The forearm of a 25 kg robot links a rotating spindle to the wrist unit, 366 mm ahead, and houses two motors beside a 60.3 mm hose tube on the spindle's axis. The spindle's face has a 90 mm bore, and six M8 screws of class 12.9, one of them at the top, and two 5 mm pins, left and right, on a 105 mm circle; the wrist unit comes with six M6 screws, 24 mm left at ±38 mm height, 10 right at ±52 and 42 right at ±54, two M5 screws 108 right at ±54, and two 5 mm pins 26 right at ±50. Two 60 mm square motors lie lengthwise: one 74 right, 15 up, 149 mm back from the wrist; the other 81 right, 3 low, 41 to 168 mm ahead, followed by its gear case, to 209 ahead and 47 low, with M5 foot screws 101 right, 194 ahead, at ±54. Their wires come through the spindle beside the tube to a clip, whose M5 screw sits 46 ahead and 43 low, on a face 20 right. Bending reaches 2,000 N m at the spindle, 900 at the wrist; splashes must stay out; 3,000 yearly.

Two motors beside the hose tube need a way in. So the forearm is a trough: round over the hose tube on the left, and open on the right through a 98 mm high window that runs out at the front. A flat rim 101 mm from the axis takes a cover and the motor's foot screws.

It is sand cast in A356-T6 round one core, with 5 mm walls. The root wall is 20 mm, and the M8 screws fill 18 mm of its thread, 2.25 diameters. At 2,000 N m the most loaded one sees about 4 × 2,000 / (6 × 0.105) = 12.7 kN, about half of what a tight M8 screw clamps with. The front wall is 18 mm, for 14.5 mm of M6 thread.

On the open side there is no front wall to screw into, so two lugs rise 12 mm from the rim and let the M5 screws through from behind. At each end one pin has a reamed hole and the other a slot, 5 by 7 mm.

The model, in CadQuery:

```python
"""Forearm. x points forward, y left and z up, and the hose tube's axis is x.

The spindle's face is at x = 320, the wrist unit's at x = 686. Names that end in _W are distances from the axis to the right, toward -y.
"""

import math
import cadquery as cq

DRAFT = 1.5
STOCK = 3
LEAD_IN = 0.5
DRILL_POINT = 140
PITCH = {4: 0.7, 5: 0.8, 6: 1}
DOWEL_D = 5
DOWEL_DEPTH = 7
DOWEL_SLOT = 7
SPINDLE_BORE = 90
SPINDLE_CIRCLE = 105
FOREARM_ROOT, FOREARM_END = 320, 686
ROOT_SECTION, END_SECTION = (69, 66, 60), (64, 44, 36)  # half height, far side y, far corner radius
FOREARM_PARTING_W, RIM_W, FOREARM_WALL = 85, 101, 5
ROOT_WALL, END_WALL, OPENING_HALF, COVER_REAR = 20, 18, 49, 341
COVER_SCREW_X, COVER_SCREW_Z = (366, 538, 654), 54.5
RIM_LUG_X, RIM_LUG_W, RIM_LUG_Z = 671, 113, 59  # two lugs on the rim, under the cover, hold the wrist unit on the open side
LINER_OUTSIDE = 60.325
CLIP_X, CLIP_W, CLIP_SCREW_Z = 366, 20, -43
J6_FOOT_SCREW_X, J6_FOOT_SCREW_Z = 513.5, 54


def lean(height, angle=DRAFT):
    return abs(height) * math.tan(math.radians(angle))


def forearm_section(x, half, far, radius, near):
    """Across the forearm: round about the passage on the far side, square over the motors."""
    slope = math.radians(1.1)
    corner = half - lean(far + FOREARM_PARTING_W, 1.1)
    side = half - lean(near - FOREARM_PARTING_W)
    reach = radius * math.tan((math.pi / 2 - slope) / 2)
    arc_z = corner - reach
    top_y, top_z = far - reach * math.cos(slope), corner + reach * math.sin(slope)
    return (
        cq.Workplane("YZ", origin=(x, 0, 0))
        .moveTo(far, -arc_z)
        .lineTo(far, arc_z)
        .tangentArcPoint((top_y, top_z), relative=False)
        .lineTo(-FOREARM_PARTING_W, half)
        .lineTo(-near, side)
        .lineTo(-near, -side)
        .lineTo(-FOREARM_PARTING_W, -half)
        .lineTo(top_y, -top_z)
        .tangentArcPoint((far, -arc_z), relative=False)
        .close()
        .val()
    )


def forearm_body(wall, near):
    ends = (FOREARM_ROOT - 2 * STOCK, ROOT_SECTION), (FOREARM_END + 2 * STOCK, END_SECTION)
    sections = [forearm_section(x, *[size - wall for size in section], near - wall) for x, section in ends]
    return cq.Workplane(obj=cq.Solid.makeLoft(sections, True))


def turned(places, points):
    """A body of revolution from corners (r, z), at each point of a workplane."""
    tool = cq.Workplane("XZ").polyline(points).close().revolve(360, (0, 0, 0), (0, 1, 0)).val()
    return places.eachpoint(lambda place: tool.moved(place), True)


def dowel_hole(places, depth=DOWEL_DEPTH):
    """A blind hole that ends in the drill's point."""
    r = DOWEL_D / 2
    return turned(places, [(0, 0), (r, 0), (r, -depth), (0, -depth - lean(r, 90 - DRILL_POINT / 2))])


def tapped(places, size, depth):
    """A blind thread, drawn at its major diameter; the drill goes two pitches further."""
    r, core = size / 2, round(size - PITCH[size] + 0.01, 1) / 2
    floor = depth + 2 * PITCH[size]
    tip = floor + lean(core, 90 - DRILL_POINT / 2)
    return turned(places, [(0, 0), (r, 0), (r, -depth), (core, -depth), (core, -floor), (0, -tip)])


def forearm_skin():
    rear = FOREARM_ROOT - 2 * STOCK
    rim_side = [(rear - 5, -72), (FOREARM_END + 10, -72), (FOREARM_END + 10, -RIM_LUG_Z), (RIM_LUG_X, -RIM_LUG_Z)]
    rim = (
        cq.Workplane("XZ", origin=(0, -RIM_W, 0))
        .polyline(rim_side + [(x, -z) for x, z in rim_side[::-1]])
        .close()
        .extrude(RIM_LUG_W + STOCK + 1 - RIM_W)
    )
    rear_corner = (
        cq.Workplane("XY")
        .polyline([(rear, -FOREARM_PARTING_W), (rear, -RIM_W - 8), (COVER_REAR + 10, -RIM_W - 8)])
        .close()
        .extrude(80, both=True)
    )
    length = cq.Workplane("YZ", origin=(FOREARM_ROOT, 0, 0)).rect(300, 200).extrude(FOREARM_END - FOREARM_ROOT)
    return forearm_body(0, RIM_LUG_W).cut(rim).cut(rear_corner).intersect(length)


def forearm_room():
    start, end = FOREARM_ROOT + ROOT_WALL, FOREARM_END - END_WALL
    limits = (
        cq.Workplane("XY")
        .polyline([(start, 80), (start, -RIM_W), (end + 40, -RIM_W), (end + 40, -58), (end, -58), (end, 80)])
        .close()
        .extrude(80, both=True)
    )
    clip_boss = (
        cq.Workplane("XZ", origin=(CLIP_X, -CLIP_W, CLIP_SCREW_Z - 12))
        .rect(14, 35)
        .extrude(-80)
        .edges("|Y")
        .fillet(4)
    )
    opening = (
        cq.Workplane("XZ", origin=((start + 14 + end + 40) / 2, -70, 0))
        .rect(end + 40 - start - 14, 2 * OPENING_HALF)
        .extrude(RIM_LUG_W + STOCK - 69)
        .edges("|Y")
        .fillet(8)
    )
    front_window = (
        cq.Workplane("YZ", origin=(end - 1, -54, 0))
        .rect(42, 2 * OPENING_HALF - 2)
        .extrude(40)
        .edges("|X")
        .fillet(3)
    )
    passage_d = LINER_OUTSIDE + 8
    passage = cq.Workplane("YZ", origin=(end - 1, -20, 0)).slot2D(40 + passage_d, passage_d).extrude(40)
    return (
        forearm_body(FOREARM_WALL, RIM_W - 7)
        .intersect(limits)
        .cut(clip_boss)
        .union(opening)
        .union(front_window)
        .union(passage)
    )


forearm = forearm_skin().cut(forearm_room())

# the spindle's end
root = cq.Workplane(cq.Plane((FOREARM_ROOT, 0, 0), (0, 1, 0), (-1, 0, 0)))
bore_r, bore_depth = SPINDLE_BORE / 2, ROOT_WALL + 1
root_bore = turned(
    root.pushPoints([(0, 0)]),
    [(0, 0), (bore_r + LEAD_IN, 0), (bore_r, -LEAD_IN), (bore_r, -bore_depth), (0, -bore_depth)],
)
root_threads = root.polarArray(SPINDLE_CIRCLE / 2, 30, 360, 6).circle(8 / 2).extrude(-ROOT_WALL - 1)
root_slot = (
    cq.Workplane("YZ", origin=(FOREARM_ROOT, -SPINDLE_CIRCLE / 2, 0))
    .slot2D(DOWEL_SLOT, DOWEL_D)
    .extrude(DOWEL_DEPTH)
)
forearm = (
    forearm.cut(root_bore)
    .cut(root_threads)
    .cut(dowel_hole(root.pushPoints([(SPINDLE_CIRCLE / 2, 0)])))
    .cut(root_slot)
)

# the wrist unit's end
front = cq.Workplane("YZ", origin=(FOREARM_END, 0, 0))
wrist_screws = [(y, s * z) for y, z in ((24, 38), (-10, 52), (-42, 54)) for s in (1, -1)]
rim_lug_holes = (
    front.pushPoints([(5 - RIM_LUG_W, s * (OPENING_HALF + RIM_LUG_Z) / 2) for s in (1, -1)])
    .circle(5.5 / 2)
    .extrude(RIM_LUG_X - FOREARM_END)
)
end_slot = (
    cq.Workplane("YZ", origin=(FOREARM_END, -26, -50))
    .slot2D(DOWEL_SLOT, DOWEL_D, 90)
    .extrude(-8)
)
forearm = (
    forearm.cut(tapped(front.pushPoints(wrist_screws), 6, 14.5))
    .cut(rim_lug_holes)
    .cut(dowel_hole(front.pushPoints([(-26, 50)]), 8))
    .cut(end_slot)
)

# the cover, the hose clip and the J6 motor's case
rim_face = cq.Workplane("XZ", origin=(0, -RIM_W, 0))
cover_screws = [(x, s * COVER_SCREW_Z) for x in COVER_SCREW_X for s in (1, -1)]
clip_face = cq.Workplane("XZ", origin=(0, -CLIP_W, 0))
j6_foot_threads = (
    rim_face.pushPoints([(J6_FOOT_SCREW_X, s * J6_FOOT_SCREW_Z) for s in (1, -1)])
    .circle(5 / 2)
    .extrude(-12.5)
)
forearm = (
    forearm.cut(tapped(rim_face.pushPoints(cover_screws), 4, 7.05))
    .cut(tapped(clip_face.pushPoints([(CLIP_X, CLIP_SCREW_Z)]), 5, 9.2))
    .cut(j6_foot_threads)
)

result = forearm
```
